- Carries a free-running front wheel of a small field robot on a fixed 8 mm stub axle.
- Datum: the hub's inner end, with distances measured outward along the axle.
- Two sealed flanged bearings, 8 x 16 x 5 mm with 18 mm flanges 1 mm thick, go in from the two ends. Their flange faces are 21 mm apart, at 0 and 21 mm.
- The wheel's rim has a 3 mm disc with a 22 mm pilot hole and six M3 clearance holes on a 32 mm circle. The disc's inner face lies at 18 mm and the tyre's middle at 24 mm.
- Load: 105 N radially, if one wheel carries the whole front end.
- Mud and rinsing. The wheel must come off with a hand key.
- 40 a year.

Both bearings should share one true bore, so I turn the hub from 6061-T6 bar and run a 16 mm bore straight through its 21 mm. The bearings' flanges stop against the ends, and no inner shoulder is needed.

The bearing centres are 18 mm apart and the tyre's middle is 4.5 mm outside the outer one. That bearing therefore carries 131 N (105 × 22.5 / 18), which is light for its size.

The barrel is 22 mm across and leaves a 3 mm wall round the bearings. A 40 mm flange, 6 mm thick, takes the rim's screws in six M3 threads 6 mm deep. Outside it a spigot of 21.9 mm, 3 mm long, centres the rim, so the screws only clamp. The second set-up turns the other end, and a drill jig places the threads.

The part in CadQuery (millimetres):

```python
"""Front hub."""

import cadquery as cq

PLATE = 6  # thickness of the flange, and depth of its threads
LEAD_IN = 0.4
F688_OUTSIDE = 16
RIM_DISC, RIM_PILOT, RIM_CIRCLE, RIM_SCREWS, HUB_D = 3, 22, 32, 6, 40

# turned body, with every sharp corner chamfered
piece = (
    cq.Workplane("XY")
    .circle(RIM_PILOT / 2)
    .extrude(12)
    .faces(">Z")
    .workplane()
    .circle(HUB_D / 2)
    .extrude(PLATE)
    .faces(">Z")
    .workplane()
    .circle((RIM_PILOT - 0.1) / 2)
    .extrude(RIM_DISC)
    .faces(">Z")
    .workplane()
    .hole(F688_OUTSIDE)
)
piece = piece.faces("<Z or >Z").edges().chamfer(LEAD_IN)
piece = piece.edges(cq.selectors.RadiusNthSelector(-1)).chamfer(LEAD_IN)

# M3 rim taps through the flange
result = (
    piece.faces(">Z")
    .workplane()
    .polarArray(RIM_CIRCLE / 2, 30, 360, RIM_SCREWS)
    .hole(3)
)
```
